Behind a servo motor's shaft an encoder sits in a round room that must be closed to IP65 and opened again for service. The room's bore is 75 H8. Round it lies a flat ledge with four M3 threads on an 82 mm circle, inside a recess 91 mm across and 4 mm deep. Nothing may stand out of that recess, so there is no edge to pull on. The encoder, 48 mm across, reaches to 5 mm from the ledge. The cover bears no load except knocks; 1,500 are needed a year.

The cover must seal, lie flush and still come out. It is gravity die cast in A356 and turned at rim and spigot.

The plate is 4 mm thick and fills the recess. At 90.7 mm across it leaves 0.15 mm all round. A spigot 6.5 mm long enters the bore with 0.04 mm of play, a sliding fit that hands can manage. It carries a 1.5 mm O-ring in a groove that leaves the cord 1.15 mm of height, a squeeze of 23%.

A solid spigot would strike the encoder, which begins at 5 mm, so it is a ring hollowed to 67 mm. Four countersunk holes keep the M3 heads flush. Two M3 jack holes lie on the same circle: two of the cover's own screws, turned in there, press on the ledge and push it out.

CAD program (OpenSCAD, mm):

```openscad
// Encoder cover.

$fn = 180;

EDGE = 0.5;  // chamfer on machined edges
POCKET_DRAFT = 3;
CAST_FILLET = 2.5;
GROOVE_DEPTH = 1.15;
GROOVE_W = 2.1;
GROOVE_FROM = 2.5;  // from the seat face
ROOM_D = 75;  // the encoder's room
COVER_SEAT_D = 91;
COVER_PLAY = 0.3;
COVER_T = 4;
COVER_SPIGOT_L = 6.5;
COVER_SPIGOT_PLAY = 0.04;
COVER_HOLLOW_D = 67;
COVER_CIRCLE = 82;
CLEAR_M3 = 3.4;
eps = 0.01;

// Corners of a centring spigot with its O-ring groove, from the seat face at z = seat to its end.
function register(d, length, seat, way, play = 0) =
    let (
        r = (d - play) / 2,
        floor_r = d / 2 - GROOVE_DEPTH,
        corners = [
            [r, 0],
            [r, GROOVE_FROM],
            [floor_r, GROOVE_FROM],
            [floor_r, GROOVE_FROM + GROOVE_W],
            [r, GROOVE_FROM + GROOVE_W],
            [r, length - EDGE],
            [r - EDGE, length]
        ]
    )
    [for (c = corners) [c[0], seat + way * c[1]]];

// Points of an arc from one angle to another.
function arc(centre, r, from, to, steps = 24) =
    [for (i = [0:steps])
        let (a = from + (to - from) * i / steps)
        centre + r * [cos(a), sin(a)]];

COVER_R = (COVER_SEAT_D - COVER_PLAY) / 2;
COVER_REGISTER = register(ROOM_D, COVER_SPIGOT_L, 0, 1, COVER_SPIGOT_PLAY);
HOLLOW_FLOOR_R = COVER_HOLLOW_D / 2 - COVER_SPIGOT_L * tan(POCKET_DRAFT);
FILLET_X = HOLLOW_FLOOR_R - CAST_FILLET * tan((90 - POCKET_DRAFT) / 2);
COVER_HOLLOW = concat(
    [[COVER_HOLLOW_D / 2, COVER_SPIGOT_L]],
    arc([FILLET_X, CAST_FILLET], CAST_FILLET, -POCKET_DRAFT, -90),
    [[0, 0]]
);
COUNTERSINK_D = 6.8;  // takes the head of ISO 10642 M3

module through_hole(d) {
    translate([0, 0, -COVER_T - eps])
        cylinder(d = d, h = COVER_T + 2 * eps);
}

module countersunk_hole() {
    through_hole(CLEAR_M3);
    translate([0, 0, -COVER_T - eps])
        cylinder(
            r1 = COUNTERSINK_D / 2 + eps,
            r2 = CLEAR_M3 / 2,
            h = (COUNTERSINK_D - CLEAR_M3) / 2 + eps
        );
}

difference() {
    rotate_extrude()
        polygon(concat(
            [[0, -COVER_T], [COVER_R, -COVER_T], [COVER_R, -EDGE], [COVER_R - EDGE, 0]],
            COVER_REGISTER,
            COVER_HOLLOW
        ));

    for (k = [0:3])
        rotate([0, 0, 90 * k])
            translate([COVER_CIRCLE / 2, 0, 0])
                countersunk_hole();

    // M3: two of its own screws push the sunk cover out
    for (k = [0:1])
        rotate([0, 0, 45 + 180 * k])
            translate([COVER_CIRCLE / 2, 0, 0])
                through_hole(3);
}
```
